Two 13 mm cable bundles run along the outside of a robot arm. At four places they lie in a pair of bought plastic clamp halves, which something must hold down on the arm.

- The closed halves form a block 44 mm wide, 36 mm high and 30 mm long, with 3 mm radii on its upper edges.
- On each side of the block, two lips leave a recess 24.6 mm wide.
- The mounting face has two M6 threads, 74 mm apart, one on each side of the block.
- The bundles pull with up to 100 N in any direction as the arm swings.
- A fitter must be able to open the clamp from outside with the cables in place.
- Damp and weld spatter.
- 1,600 a year.

One strip over the top does the whole job: a hat shape with two feet, laser-cut from 2 mm DC01 and bent four times. Sheet this soft takes the 2 mm inside radii without cracking, and they are smaller than the block's 3 mm edges, so the strap lies flat on top.

It is 24 mm wide and sits in the recess with 0.3 mm at each side, so the lips stop the block from sliding out along the cables. Inside it measures 44.6 × 35.5 mm. The width makes it easy to drop over the block. The height is 0.5 mm less than the block's, so the feet stand 0.5 mm off the mounting face until the screws pull them down, and that squeezes the halves together. A strap 36 mm high inside would only touch the block, and bent 0.3 mm too high it would leave the halves loose; this one still has 0.2 mm to pull down.

The feet reach 46 mm from the middle. Their 7 mm holes, 74 mm apart, allow for bending errors. A 10 mm screw head clears the bend by more than 5 mm, so a key goes straight in.

The strap is tumbled, so no edge cuts a cable, and zinc plated against rust.

The model, in build123d:

```python
"""Clamp strap."""

import math
from collections import namedtuple
from build123d import *

LEAD_IN = 0.5
SHEET = 2
CLAMP = (44, 30, 36)
STRAP_WIDTH, STRAP_FOOT, STRAP_BEND = 24, 46, 2
STRAP_SQUEEZE = 0.5  # the inside is this much lower than the block, until the screws pull the feet down
STRAP_SCREWS = [(-37, 0), (37, 0)]


def top(z):
    """Sketch plane with the coordinates x, y."""
    return Plane.XY.offset(z)


def side(y):
    """Sketch plane with the coordinates x, z."""
    return Plane.XZ.offset(-y)


def front(x):
    """Sketch plane with the coordinates y, z."""
    return Plane.YZ.offset(x)


def rounded(corners):
    """The wheels of a polygon with rounded corners."""
    corners = [(*c, 0)[:3] for c in corners]
    if sum(a[0] * b[1] - a[1] * b[0] for a, b in zip(corners, corners[1:] + corners[:1])) < 0:
        corners.reverse()
    wheels = []
    for before, (u, v, r), after in zip(corners[-1:] + corners, corners, corners[1:] + corners[:1]):
        back, on = Vector(before[0] - u, before[1] - v).normalized(), Vector(after[0] - u, after[1] - v).normalized()
        turn = on.cross(back).Z
        centre = Vector(u, v) + (back + on) * (r / abs(turn) if r else 0)
        wheels.append((centre.X, centre.Y, math.copysign(r, turn)))
    return wheels


def inset(wheels, by):
    return [(u, v, r - by) for u, v, r in wheels]


def sketch(plane, wheels):
    """The face inside a belt round the wheels."""
    if len(wheels) == 1:
        u, v, r = wheels[0]
        return plane * Face(Wire.make_circle(r, Plane((u, v, 0))))
    pairs = list(zip(wheels, wheels[1:] + wheels[:1]))
    ways = [math.atan2(b[1] - a[1], b[0] - a[0]) + math.asin((a[2] - b[2]) / math.dist(a[:2], b[:2])) for a, b in pairs]

    def touch(wheel, way):
        return wheel[0] + wheel[2] * math.sin(way), wheel[1] - wheel[2] * math.cos(way)

    edges = []
    for k, (a, b) in enumerate(pairs):
        if a[2]:
            wrap = (ways[k] - ways[k - 1]) % math.copysign(math.tau, a[2])
            edges.append(Edge.make_three_point_arc(touch(a, ways[k - 1]), touch(a, ways[k - 1] + wrap / 2), touch(a, ways[k])))
        edges.append(Edge.make_line(touch(a, ways[k]), touch(b, ways[k])))
    return plane * Face(Wire(edges))


def prism(view, wheels, start, end):
    return Solid.extrude(sketch(view(start), wheels), view(end).origin - view(start).origin)


VIEW = {"X": front, "Y": side, "Z": top}
WAY = {sign + axis: Vector(*[int(sign + "1") * (axis == a) for a in "XYZ"]) for sign in "+-" for axis in "XYZ"}


def seat(way, level, at=(0, 0)):
    """A place on a face that looks the given way; its z stands out of the face."""
    plane = VIEW[way[1]](level)
    return Location(Plane(plane.from_local_coords(tuple(at)), x_dir=plane.x_dir, z_dir=WAY[way]))


def spun(corners, axis="Z", at=(0, 0)):
    """A solid of revolution from the corners (radius, level, rounding) of its half section."""
    return seat("+" + axis, 0, at) * Solid.revolve(sketch(Plane.XZ, rounded(corners)), 360, Axis.Z)


Cut = namedtuple("Cut", "kind way level at d depth rise cored pitch", defaults=(0, 0, 0, 0, 0))


def drilled(way, level, at, d, depth):
    return Cut("drill", way, level, at, d, depth)


def cutters(cut):
    """What a machined feature takes away."""
    r, point = cut.d / 2, math.tan(math.radians(20))
    if cut.kind in ("face", "pocket"):
        return [prism(VIEW[cut.way[1]], cut.at, cut.level, cut.level + int(cut.way[0] + "1") * cut.rise)]
    if cut.kind == "groove":
        outer, inner = [prism(VIEW[cut.way[1]], inset(cut.at, by), cut.level, cut.level - int(cut.way[0] + "1") * cut.depth) for by in (-r, r)]
        return [outer - inner]
    if cut.kind == "slot":  # an arc about the origin, between two places
        first, second = [Vector(p) for p in cut.at]
        with BuildSketch(VIEW[cut.way[1]](cut.level), mode=Mode.PRIVATE) as slot:
            SlotArc(Edge.make_three_point_arc(first, (first + second).normalized() * first.length, second), cut.d)
        return [Solid.extrude(slot.sketch.face(), -WAY[cut.way] * cut.depth)]
    if cut.kind == "spigot":
        corners = [(r, 0), (cut.cored / 2, 0), (cut.cored / 2, cut.rise), (r, cut.rise)]
    elif cut.kind in ("bore", "lead"):
        corners = [(0, 0), (r + LEAD_IN, 0), (r, -LEAD_IN), (r, -cut.depth)]
        corners += [(0, -cut.depth)] if cut.d > 12 else [(r - 0.1, -cut.depth), (r - 0.1, -cut.depth - 0.6), (0, -cut.depth - 0.6 - (r - 0.1) * point)]
    elif cut.kind in ("sink", "back"):
        corners = [(0, -cut.depth), (r, -cut.depth), (r, cut.rise), (0, cut.rise)]
    elif cut.kind == "drill":
        corners = [(0, 1), (r, 1), (r, -cut.depth), (0, -cut.depth - r * point)]
    else:
        core, deep = r - cut.pitch / 2, cut.depth + 2 * cut.pitch
        corners = [(0, 1), (r, 1), (r, -cut.depth), (core, -cut.depth), (core, -deep), (0, -deep - core * point)]
    tool = spun(corners)
    return [seat(cut.way, cut.level, at) * tool for at in cut.at]


def machine(cuts, place=Location()):
    """Cuts the features out of the part that is being built."""
    add([place * tool for cut in cuts for tool in cutters(cut)], mode=Mode.SUBTRACT)


STRAP_INSIDE = CLAMP[0] / 2 + 0.3

x, high, r = STRAP_INSIDE, CLAMP[2] - STRAP_SQUEEZE, STRAP_BEND
right = [(x, high, r), (x, 0, r + SHEET), (STRAP_FOOT, 0, 0), (STRAP_FOOT, SHEET, 0), (x + SHEET, SHEET, r), (x + SHEET, high + SHEET, r + SHEET)]
with BuildPart() as strap:
    extrude(sketch(Plane.XZ, rounded(right + [(-u, v, bend) for u, v, bend in right[::-1]])), STRAP_WIDTH / 2, both=True)
    machine([drilled("+Z", SHEET, STRAP_SCREWS, 7, SHEET)])

result = strap.part
```
